Between the end shield of a motor and the magnet of its brake there is an open gap all round, with the brake disc inside. Dust and splashed water must stay out of it.

- Both rims are round and 114 mm across.
- The gap is 17.2 mm wide when new. It closes to 15.2 as the magnet is reset for wear.
- The shield's rim offers a land 10 mm wide and the magnet's rim one of 30 mm.
- A fan guard surrounds the place, 141 mm across inside.
- A fitter takes the seal off twice a year to measure the brake, and puts it back without tools.
- Warm from the brake, with traces of oil. 5,000 a year.

The seal has to come off by hand and follow a gap that changes by 2 mm. A plain rubber band stretched over both rims does this with no clamp. NBR stands the traces of oil. The band is pressed in a mould and stripped off its core.

Its bore is 110 mm, so it is stretched by 4 mm, or 3.6 %, on the 114 mm rims. A stretch of 1 % would be too little to hold it on a warm brake. NBR grows by about 0.17 mm per metre and degree more than iron, so 60 degrees of warming take up 1 % and would leave such a band loose, even before the rubber takes a set. Of the 3.6 %, 2.6 are left when warm, before any set, and the band still rolls off by hand. Over the gap it can draw in no further than its own bore. The brake's plates there are 110 mm across, so the band cannot pinch them.

It is 28 mm long, and 27.5 once stretched. Over the 17.2 mm gap that leaves 10.3 mm of overlap: 4.5 on the shield's land and 5.8 on the magnet. As the gap closes the overlap only grows.

The wall is 1.5 mm, stiff enough to bridge the gap with no more than a slight waist. On the rims it stands 117 mm across, well inside the guard.

The part in build123d (millimetres):

```python
"""Sealing band."""

from build123d import *

BRAKE_R = 57
BAND_L = 28
BAND_T = 1.5
BAND_STRETCH = 4  # bore under the rims' size: enough to grip when the rubber is warm


def outline(points):
    """A face through (u, v) corners; a third number rounds that corner."""
    with BuildSketch() as face:
        Polygon(*[p[:2] for p in points], align=None)
        for u, v, radius in (p for p in points if len(p) > 2):
            fillet(face.vertices().sort_by_distance((u, v, 0))[0], radius)
    found = face.sketch.face()
    return found if found.normal_at().Z > 0 else -found


def turned(*points):
    """A solid of revolution about Z through (radius, z) corners."""
    with BuildPart() as part:
        with BuildSketch(Plane.XZ):
            add(outline(points))
        revolve(axis=Axis.Z)
    return part.part


bore = 2 * BRAKE_R - BAND_STRETCH
outside = 2 * (BRAKE_R + BAND_T) - BAND_STRETCH
length = BAND_L
z = 0

result = turned((bore / 2, z), (outside / 2, z), (outside / 2, z + length), (bore / 2, z + length))
```
